- Foot on which the left half of a removable unit stands on a robot's lifting deck. It must also find the deck's pins as the deck rises.
- Datum: robot's centre, on the deck's top face; y rearward. The rail's middle plane is x=-135 mm.
- Above: the unit's steel floor, underside 80 mm up, with M5 threads at y=-70 and y=120.
- Below: two pins at the same places, 20 mm across and 12 mm high. Their upper 9 mm taper to a 3 mm tip. The deck may arrive 10 mm aside.
- Room: x from -157 to -114, y from -119 to 169. Around it the deck carries a rubber rim and a cover plate, both 1.5 mm high.
- Load: half of 60 kg, about 300 N downward, and 150 N sideways on one pin when braking.
- Indoors; disinfectant may drip on it.
- Yearly need: 200.

A gap of 80 mm between two flat faces calls for a box section: 40 × 80 mm with 2 mm walls, sawn 261 mm long. It stands on its narrow side, where 300 N means almost nothing to the steel, and no welding is needed.

The catch range comes from the hole in the lower wall. It is 21 mm wide with a countersunk mouth of 23 mm. The pin's tip has a radius of 1.5 mm and the mouth 11.5 mm, so the tip still enters from 10 mm aside. Seated, the pin has half a millimetre of play all round. The countersink leaves a straight land of 1 mm, which takes 150 N at 150 / (20 × 1) = 7.5 MPa.

Above each pin hole, the upper wall has a 5.5 mm hole. The M5 screws go in through the pin holes, so the rail needs no flange or side opening. Powder coating keeps off the drips.

The part in CadQuery (millimetres):

```python
"""Left rail. The origin is at x=-135, y=0 and z=40 from the brief's datum, at half the rail's height."""

import cadquery as cq

CLEAR = {3: 3.4, 4: 4.5, 5: 5.5, 6: 6.6, 8: 9}  # ISO 273 clearance holes
DECK_TOP = 350
FLOOR_Z = 430
RAIL_X, RAIL, RAIL_YS = 135, (40, FLOOR_Z - DECK_TOP, 2), (-95, 166)
PIN_YS = (-70, 145)
PIN_OFFSET = 25
LOCATOR_D = 20
LOCATOR_HOLE, LOCATOR_MOUTH = LOCATOR_D + 1, LOCATOR_D + 3  # the pins find their holes from 10 aside
LOCATORS = [(RAIL_X, PIN_YS[0]), (RAIL_X, PIN_YS[1]), (-RAIL_X, PIN_YS[0]), (-RAIL_X, PIN_YS[1] - PIN_OFFSET)]


def facing(y):
    """A sketch plane in x and z, whose normal points to the front."""
    return cq.Workplane("XZ", origin=(0, y, 0))


def bar(width, height, radius):
    length = RAIL_YS[1] - RAIL_YS[0]
    return facing(RAIL_YS[1]).rect(width, height).extrude(length).edges("|Y").fillet(radius)


side = -1

width, height, wall = RAIL
pins = [y for x, y in LOCATORS if x * side > 0]
tube = bar(width, height, 2 * wall).cut(bar(width - 2 * wall, height - 2 * wall, wall))
tube = (
    tube.faces("<Z")
    .workplane(origin=(0, 0, 0))
    .pushPoints([(0, -y) for y in pins])  # y is flipped on the underside
    .cskHole(LOCATOR_HOLE, LOCATOR_MOUTH, 90, depth=2 * wall)
)
tube = (
    tube.faces(">Z")
    .workplane(origin=(0, 0, 0))
    .pushPoints([(0, y) for y in pins])
    .hole(CLEAR[5], depth=2 * wall)
)

result = tube
```
